Design the body of a self-centering vise, which guides two jaws and turns on a base. Datum: the underside and the pivot axis. Below are a pivot 24.96 across and 9 high, a ring of radius 73 with a degree scale, and two M12 lock bolts at radius 57 that rise 30 and pull 17 kN each. The lead screw's axis is at height 31.5. Two end plates, 200 apart, each take two M6 screws 35 either side of the axis at height 23. The jaws rest at height 45 on 60 degree dovetails 14 deep, 42.5 wide at the neck and 48 long, with lugs 40 wide reaching down to 15.5. One side needs 5.5 mm for a gib, set by six M6 screws at 32.5 pitch, 6.5 below the top. Gripping at 7 kN, a jaw lifts with 8 kN. Chips and coolant must escape. Yearly need: 1,500.

The jaw's lift decides the material. Shared by two 60 degree flanks, 8 kN pushes each wall outwards with 7 kN. The wall is 11.8 mm thick at its thinnest, beside the dovetail's root, and push and lift together bring it to about 85 MPa over the jaw's length, more at the jaw's front. I choose ductile iron GJS-600 and round the roots to 2 mm.

The body is sand cast with its channel, then milled. The channel is open at both ends, so a cutter runs through both flanks in one set-up. It is 46 wide with a 14 mm floor, which clears the lugs by 1.5 mm below. A notch 30 wide at each end of the floor drops chips beyond the ring.

Round ears of radius 73 and 15 thick take the lock bolts in 13 mm holes, and one carries the index line. The pivot bore is blind, so chips in the channel cannot reach it.

CAD program (OpenSCAD, mm):

```openscad
// Body.

$fn = 96;

BREAK = 0.4;  // broken edges
M6 = 6;
M6_CORE = 5;
M6_TAP_L = 16;
M6_DRILL_L = 20;
DRILL_POINT = 118;
RING_R = 73;
PIVOT_D = 25;
PIVOT_H = 9;
BOLT_R = 57;  // radius of the lock bolts and their circular T-slot
BODY_L = 200;
BODY_W = 86;
BODY_H = 45;
EAR_H = 15;
EAR_BLEND_R = 4.5;  // where the ears meet the sides
EAR_HOLE_D = 13;
INDEX_L = 7;
INDEX_DEPTH = 0.25;
WAY_W = 48;  // dovetail: mouth, depth, flank
WAY_H = 15;
WAY_ANGLE = 60;
WAY_LAND = 1;  // takes the knife edges off the way's mouth
WAY_ROOT_R = 2;
CHANNEL_W = 46;
FLOOR_H = 14;
DRAIN_W = 30;  // chips and coolant leave through a notch at each end of the floor
DRAIN_Y = 91;  // centre of the notch's round end
GIB_SCREWS = 6;
GIB_PITCH = 32.5;
GIB_SCREW_DROP = 6.5;
FLANK = 1 / tan(WAY_ANGLE);  // a flank moves out so far for each mm down
PLATE_SCREW_X = 35;
PLATE_SCREW_H = 23;
END_CHAMFER = 0.8;
GIB_YS = [for (i = [0 : GIB_SCREWS - 1]) (i - (GIB_SCREWS - 1) / 2) * GIB_PITCH];

way_floor = BODY_H - WAY_H;
eps = 0.01;

// A drilled hole from z = 0 down, with the drill's point.
module blind_hole(d, depth) {
    rotate_extrude()
        polygon([
            [0, eps],
            [0, -depth - d / 2 / tan(DRILL_POINT / 2)],
            [d / 2, -depth],
            [d / 2, eps]
        ]);
}

// A blind M6 hole from z = 0 down.
module tapped_m6() {
    blind_hole(M6_CORE, M6_DRILL_L);
    translate([0, 0, -M6_TAP_L])
        cylinder(d = M6, h = M6_TAP_L + eps);
}

module plan() {
    offset(r = -EAR_BLEND_R) offset(delta = EAR_BLEND_R) {
        square([BODY_W, BODY_L], center = true);
        circle(r = RING_R, $fn = 360);
    }
}

module block() {
    hull() {
        translate([-BODY_W / 2, -BODY_L / 2, 0])
            cube([BODY_W, BODY_L, BODY_H - BREAK]);
        translate([-BODY_W / 2 + BREAK, -BODY_L / 2 + BREAK, 0])
            cube([BODY_W - 2 * BREAK, BODY_L - 2 * BREAK, BODY_H]);
    }
}

// Dovetail way over the channel for the jaws' lugs
module way() {
    root = WAY_W / 2 + WAY_H * FLANK;
    // The flanks run on past the mouth, so that only the roots are rounded
    over = WAY_ROOT_R;
    mouth = WAY_W / 2 - over * FLANK;
    land_w = WAY_W + 2 * WAY_LAND * FLANK;

    offset(r = WAY_ROOT_R) offset(delta = -WAY_ROOT_R)
        polygon([
            [-root, way_floor],
            [root, way_floor],
            [mouth, BODY_H + over],
            [-mouth, BODY_H + over]
        ]);
    translate([-land_w / 2, way_floor])
        square([land_w, WAY_H + eps]);
    translate([-CHANNEL_W / 2, FLOOR_H])
        square([CHANNEL_W, BODY_H - FLOOR_H]);
}

module drain() {
    translate([0, 0, -eps])
        linear_extrude(FLOOR_H + 2 * eps)
            hull()
                for (y = [DRAIN_Y, BODY_L - DRAIN_Y])
                    translate([0, y]) circle(d = DRAIN_W);
}

module pivot_hole() {
    translate([0, 0, -eps]) {
        cylinder(d = PIVOT_D, h = PIVOT_H + 1 + eps);
        cylinder(
            r1 = PIVOT_D / 2 + END_CHAMFER + eps,
            r2 = PIVOT_D / 2 - eps,
            h = END_CHAMFER + 2 * eps
        );
    }
}

difference() {
    union() {
        linear_extrude(EAR_H) plan();
        block();
    }

    rotate([90, 0, 0])
        linear_extrude(BODY_L + 2 * eps, center = true) way();

    for (a = [0, 180])
        rotate([0, 0, a]) drain();

    pivot_hole();

    for (x = [-BOLT_R, BOLT_R])
        translate([x, 0, -eps])
            cylinder(d = EAR_HOLE_D, h = EAR_H + 2 * eps);

    for (y = GIB_YS)
        translate([0, y, BODY_H - GIB_SCREW_DROP])
            rotate([0, 90, 0])
                cylinder(d = M6, h = BODY_W / 2 + eps);

    for (x = [-PLATE_SCREW_X, PLATE_SCREW_X], end = [-1, 1])
        translate([x, end * BODY_L / 2, PLATE_SCREW_H])
            rotate([-90 * end, 0, 0])
                tapped_m6();

    // Index line for the scale
    translate([RING_R, 0, -eps])
        cylinder(r = INDEX_DEPTH, h = INDEX_L + eps, $fn = 4);
}
```
